Welding wire rises from a spool and enters its plastic liner through an M10 nipple, which has to be held beside the feeder stand's square steel post. From the nipple's upright axis, the post's 40 mm wide face lies 65 mm away in y and is centred at x = −40; the spool, 270 mm across, turns about an axis parallel to y at x = −114 and 133 mm lower, between y = −56 and +47. The wire pulls with only a few newtons, but a snagged liner may bring 100 N, and the holder must not catch sleeves; the post is painted steel, and 800 stands are built a year.

The nipple stands upright beside the post, so a flat, level plate can reach it without a bend. It is laser cut from 8 mm S235 and welded by its edge to the post, then painted with the stand while the thread is masked.

Eight millimetres gives the M10 more than five turns of thread without a nut. The arm slants from a 24 mm wide root, centred on the post's face, to a 24 mm end round the nipple, and its free corners are rounded to 8 mm. It passes about 16 mm clear of a full spool.

A 100 N snag bends the root with 100 × 65 = 6,500 N mm. Over 24 × 8² / 6 = 256 mm³ that is 25 MPa, with some twist added by the 40 mm offset, which mild steel and the weld carry easily.

The model, in OpenSCAD:

```openscad
// Liner arm.

$fn = 96;

eps = 0.01;

UNION_M = 10;
STAND_X = 492;
TUBE = 40;
LUG_T = 8;
LINER_AT = [STAND_X + 40, -85];  // where the wire enters its liner
LINER_ARM_W = 24;
CORNER_R = 8;

x = STAND_X - LINER_AT[0];
y = -TUBE / 2 - LINER_AT[1];
half = LINER_ARM_W / 2;

// The corners around the liner are round, those at the stand are sharp.
module outline() {
    hull() {
        offset(r = CORNER_R)
            offset(delta = -CORNER_R)
                polygon([
                    [-half, -half],
                    [half, -half],
                    [half, half],
                    [x + half, y],
                    [x - half, y]
                ]);
        polygon([[0, 0], [x + half, y], [x - half, y]]);
    }
}

difference() {
    linear_extrude(height = LUG_T)
        outline();
    translate([0, 0, -eps])
        cylinder(d = UNION_M, h = LUG_T + 2 * eps);
}
```
